- Holds the input shaft of a robot's last axis, and joins a strain-wave unit to the wrist housing behind it.
- Datum: the housing's front face; forward is positive.
- Housing: bore Ø30.04; eight M3 threads on Ø67 from 22.5°; a 3 mm pin at 0°, radius 33.5. Grease behind must not leak forward.
- Unit: its back lies at 5, Ø74, with the same screw and pin pattern and a centring recess Ø41 × 2.5. The screws pass through from the front.
- Shaft: two ball bearings with rubber seals on both sides, 10 × 22 × 6, at -22 to -16 and 0 to 6, 16 apart. Their outer rings must slide.
- A mitre gear turns behind -22.
- Loads: 23 N m of twist at peak and about 11 N m of bending through the joint; about 110 N on the rear bearing.
- 300 a year.

Shaft, housing and unit must share one axis, so a single turned piece centres all three. 6061 aluminium is light and strong enough: the wrist's load passes through the flange as a clamped joint.

A 30 mm barrel, 22 mm long, enters the housing. The 74 mm flange is 5 mm thick and lies between housing and unit, and a 40.96 mm spigot centres the unit. Eight 3.4 mm holes let the unit's screws clamp all of it, and a reamed hole passes the pin.

Inside, the bearing seats are 22.02 mm, so the outer rings slide. A land of 19 mm bore stands between them and ends 0.1 mm short of the front bearing, so the two outer rings are never wedged apart. The O-ring's groove, 2.7 × 1.6 mm, lies over this land, where 3.9 mm of wall remains. Over a bearing seat only 2.4 mm would be left. The O-ring stops the grease outside the barrel; in the bore the bearings' own seals do.

The part in CadQuery (millimetres):

```python
"""J6 cartridge. Z points forward, and the housing's front face lies at z = 46."""

import cadquery as cq

CLEARANCE = {3: 3.4, 4: 4.5, 5: 5.5, 6: 6.6, 8: 9, 16: 18}
EDGE = 0.5
SLIP = 0.04
FLOAT = 0.02  # play of a bearing's outer ring, which slides
GLAND_DEPTH = 1.6
GLAND_WIDTH = 2.7

# strain wave gear unit, size 14, 50:1, sealed output
UNIT_FLANGE = (74, -34, -27)  # diameter, back, front
UNIT_CUP = 36
CASE_SCREW = 3
CASE_CIRCLE = 67
CASE_PIN = 3

BEARINGS = {6900: (10, 22, 6), 6806: (30, 42, 7), 6807: (35, 47, 7)}  # bore, outside, width
SHAFT_SEAL = (12, 19, 3)
HAND_FRONT = 46
CARTRIDGE_SEAL_AT = 41
CARTRIDGE_D = 30
MITRE_BACK = 24
J6_FACE = 85

BEARING_SEAT = BEARINGS[6900][1] + FLOAT
BEARING_W = BEARINGS[6900][2]
LAND = SHAFT_SEAL[1]
END_FLOAT = 0.1
RECESS = 2  # how far the spigot enters the recess in the unit's back
BORE_EDGE = 0.3

flange_r = UNIT_FLANGE[0] / 2
flange_front = J6_FACE + UNIT_FLANGE[1]
flange_t = flange_front - HAND_FRONT
spigot_r = (UNIT_CUP + 5 - SLIP) / 2
end = flange_front + RECESS
body_r = CARTRIDGE_D / 2
seat_r = BEARING_SEAT / 2
land_r = LAND / 2
land_back = MITRE_BACK + BEARING_W
land_front = HAND_FRONT - END_FLOAT

# Lines of (radius, z), with the proud corners chamfered
outside = [
    (body_r - EDGE, MITRE_BACK),
    (body_r, MITRE_BACK + EDGE),
    (body_r, HAND_FRONT),
    (flange_r - EDGE, HAND_FRONT),
    (flange_r, HAND_FRONT + EDGE),
    (flange_r, flange_front - EDGE),
    (flange_r - EDGE, flange_front),
    (spigot_r, flange_front),
    (spigot_r, end - EDGE),
    (spigot_r - EDGE, end),
]
bore = [
    (seat_r + BORE_EDGE, MITRE_BACK),
    (seat_r, MITRE_BACK + BORE_EDGE),
    (seat_r, land_back),
    (land_r + BORE_EDGE, land_back),
    (land_r, land_back + BORE_EDGE),
    (land_r, land_front - BORE_EDGE),
    (land_r + BORE_EDGE, land_front),
    (seat_r, land_front),
    (seat_r, end - BORE_EDGE),
    (seat_r + BORE_EDGE, end),
]

cartridge = cq.Workplane("XZ").polyline(outside + bore[::-1]).close().revolve(360, (0, 0, 0), (0, 1, 0))

# Clearance holes for the case's screws, and a reamed hole for its dowel midway between two of them
flange_back = cq.Workplane("XY", origin=(0, 0, HAND_FRONT))
screw_holes = flange_back.polarArray(CASE_CIRCLE / 2, 22.5, 360, 8).circle(CLEARANCE[CASE_SCREW] / 2).extrude(flange_t)
pin_hole = flange_back.center(CASE_CIRCLE / 2, 0).circle(CASE_PIN / 2).extrude(flange_t)
cartridge = cartridge.cut(screw_holes).cut(pin_hole)

# The O-ring's groove
groove = (
    cq.Workplane("XY", origin=(0, 0, CARTRIDGE_SEAL_AT - GLAND_WIDTH / 2))
    .circle(body_r + 0.5)
    .circle(body_r - GLAND_DEPTH)
    .extrude(GLAND_WIDTH)
)

result = cartridge.cut(groove)
```
